A hinged door forms the outer wall of a rising paper path; its paper-facing sheet is wanted, 300 a year. Datum is the lowest nip, X forward, Z up. The paper's middle rises straight from Z 0 to 198, joined at both ends by 69.4 mm bends about (69.4, 0) and (69.4, 198); the wall's face stays 1.5 mm outside. Other walls meet it at (25, −57), inside, and from X 48 at the top, outside.

Rollers 20 mm wide come through at Z 0, 99 and 198, 48 mm each side of centre. Magnets 16 mm across pass at Z 167, 122 mm each side, and a sensor looks through at Z 50, 60 mm to one side. At the lower end, deflectors for trimmed strips stand 110 to 126 mm each side; the strips are slit off at 107.5 mm. Jams should be visible. Door cheeks 283 mm apart have 1.5 mm slots at X −2, Z 24.5, 74.5, 123.5 and 181.6, and at (13.8, −45), sloping 55°.

One sheet covers the whole door, so the rising paper meets no joint between the two neighbouring walls. It is 1 mm 304 stainless: thin enough to roll, and bare, since paper rubs along it.

The sheet follows the path at 70.9 mm radius, 35° at the bottom and 70° at the top, with the straight rise between. Its lower end starts outside the wall before it, and its upper end stops inside the next, so the leading edge of a form always passes from an inner sheet to an outer one and finds no edge to stub on.

The lower corners are cut back by 11 mm beyond 106 mm from the middle, but for the last 3 mm of each cut, which slope out at 45° to 109 mm. A cut that starts at 109 mm all the way clears the deflectors by 1 mm, but not the strips: the inner 1.5 mm of each runs onto the wall, and can jam there. From 106 mm, the strips pass with 1.5 mm to spare. The form's own edges overhang the cuts by 1.5 mm, and the slope leads them back onto the wall where a square edge could catch them; the strips cross below it, within the first 7 mm. Eight slots of 24 × 60 mm show a jammed sheet. Windows of 26 × 16 mm pass the rollers, 20 mm square ones the magnets.

It is 282.6 mm wide, 0.2 mm short of each cheek. Five tabs a side stand in the cheeks' slots and hold the straight rise and the bottom bend. The top bend has none: the last 103 mm of sheet stand free and keep only the curve they are rolled to, so that bend is rolled to a template.

The model, in CadQuery:

```python
"""Outer guide. The riser door's wall, which opens the path from the knives upward; it laps outside the guide before it, and inside the one after it.

The origin is the machine's: the lowest nip, which is the brief's datum, lies at X 30.6, Y 221, Z 238.4."""

import math
import cadquery as cq

FRAME_T = 2
THIN_T = 1
MID, SPAN = 221, 294  # middle of the paper channel, and its width between the side plates
ROLLER_D = 20
ROLLER_W = 20
ROLLER_HALF = 48
ROLLER_R = ROLLER_D / 2
SHORT, RISE = 84, 99  # shaft centres for belts of 240 and 270
TURN = SHORT * math.cos(math.radians(45))
ENTRY_Z, BEND_X = 169, 100
RISER_X = BEND_X - TURN - ROLLER_R
RISER_Z = ENTRY_Z + ROLLER_R + TURN
BEND_R = TURN + ROLLER_R
DOOR_TURN = 55  # from here on the bend's outer wall is the riser door's
CHANNEL = 3
GUIDE_PLAY = 0.2
TIE_HOLES = (-122, -48, 48, 122)
SENSOR_OFFSET = 12
FACE, SHEET = CHANNEL / 2, CHANNEL / 2 + THIN_T / 2  # a guide's paper face and its middle, from the paper
DOOR_SPAN = 283
RISER_CATCH_Z = 405
RISER_SWEEP = 70
KNIFE_HALF = 107.5  # the margins are slit off this far from the middle
MAGNET_D = 16
SIDES = (-1, 1)


def polar(origin, distance, angle):
    return origin[0] + distance * math.cos(math.radians(angle)), origin[1] + distance * math.sin(math.radians(angle))


def heading(angle):
    """The direction at that angle in the side view."""
    return math.cos(math.radians(angle)), 0, math.sin(math.radians(angle))


EYE_Z = 288
RISER_TABS = [RISER_Z + (k + 0.5) * RISE + s * 25 for k in range(2) for s in SIDES]
OUTER_R = BEND_R + FACE
DOOR_LEAD, DOOR_LEAD_SIDES = 23, 12  # straight walls before the door's bend; the second is shorter beside the form
LOW, HIGH = (BEND_X, RISER_Z), (BEND_X, RISER_Z + 2 * RISE)  # centres of the two bends
FOOT_ANGLE, TOP_ANGLE = 270 - DOOR_TURN, 180 - RISER_SWEEP  # where the bends end, seen from their centres


def wall(r):
    """The points along one face of the sheet, from its lower end to its upper one."""
    foot, top = polar(LOW, r, FOOT_ANGLE), polar(HIGH, r, TOP_ANGLE)
    return [
        polar(foot, DOOR_LEAD, -DOOR_TURN),
        foot,
        polar(LOW, r, (FOOT_ANGLE + 180) / 2),
        polar(LOW, r, 180),
        polar(HIGH, r, 180),
        polar(HIGH, r, (TOP_ANGLE + 180) / 2),
        top,
        polar(top, 5, 90 - RISER_SWEEP),
    ]


# the bent sheet
half, tip = DOOR_SPAN / 2 - GUIDE_PLAY, DOOR_SPAN / 2 + FRAME_T
near, far = wall(OUTER_R), wall(OUTER_R + THIN_T)
sheet = (
    cq.Workplane("XZ", origin=(0, MID, 0))
    .moveTo(*near[0])
    .lineTo(*near[1])
    .threePointArc(near[2], near[3])
    .lineTo(*near[4])
    .threePointArc(near[5], near[6])
    .lineTo(*near[7])
    .lineTo(*far[7])
    .lineTo(*far[6])
    .threePointArc(far[5], far[4])
    .lineTo(*far[3])
    .threePointArc(far[2], far[1])
    .lineTo(*far[0])
    .close()
    .extrude(half, both=True)
)

# place (x, z), angle and length of each tab
door_tab = polar(polar(LOW, OUTER_R + THIN_T / 2, FOOT_ANGLE), 5, -DOOR_TURN)
tabs = [(*door_tab, -DOOR_TURN, 6), *[(RISER_X - SHEET, z, 90, 10) for z in (*RISER_TABS[:3], RISER_CATCH_Z + 15)]]
for x, z, angle, length in tabs:  # their tips are chamfered, to find the slots
    tab = (
        cq.Workplane("XY")
        .box(length, 2 * tip, THIN_T)
        .edges("|Z")
        .chamfer(1)
        .rotate((0, 0, 0), (0, 1, 0), -angle)
        .translate((x, MID, z))
    )
    sheet = sheet.union(tab)

# windows for the rollers and the sensor, slots that show a jammed sheet, and the ways for the door's magnets, beside the paper
windows = (
    cq.Workplane("YZ", origin=(RISER_X, MID, 0))
    .pushPoints([(s * ROLLER_HALF, RISER_Z + k * RISE) for k in range(3) for s in SIDES])
    .rect(ROLLER_W + 6, 16)
    .pushPoints([(TIE_HOLES[2] + SENSOR_OFFSET, EYE_Z)])
    .rect(14, 7)
    .pushPoints([(y, RISER_Z + (k + 0.5) * RISE) for k in range(2) for y in (-85, -18, 18, 85)])
    .rect(24, 60)
    .pushPoints([(TIE_HOLES[hole], RISER_CATCH_Z) for hole in (0, 3)])
    .rect(MAGNET_D + 4, MAGNET_D + 4)
    .extrude(7, both=True)
)

# room for the margins and their deflector
lead = near[0]
start, deep, slope = KNIFE_HALF - 1.5, DOOR_LEAD - DOOR_LEAD_SIDES, 3  # the slope leads the form's edges back onto the wall
corner = [(start, 1), (start, slope - deep), (start + slope, -deep), (SPAN / 2, -deep), (SPAN / 2, 1)]  # from the middle, and down from the sheet's lower end
corners = (
    cq.Workplane(cq.Plane(origin=(lead[0], MID, lead[1]), xDir=(0, 1, 0), normal=heading(FOOT_ANGLE)))
    .polyline(corner)
    .close()
    .extrude(7, both=True)
)

result = sheet.cut(windows).cut(corners).cut(corners.mirror("XZ", (0, MID, 0)))
```
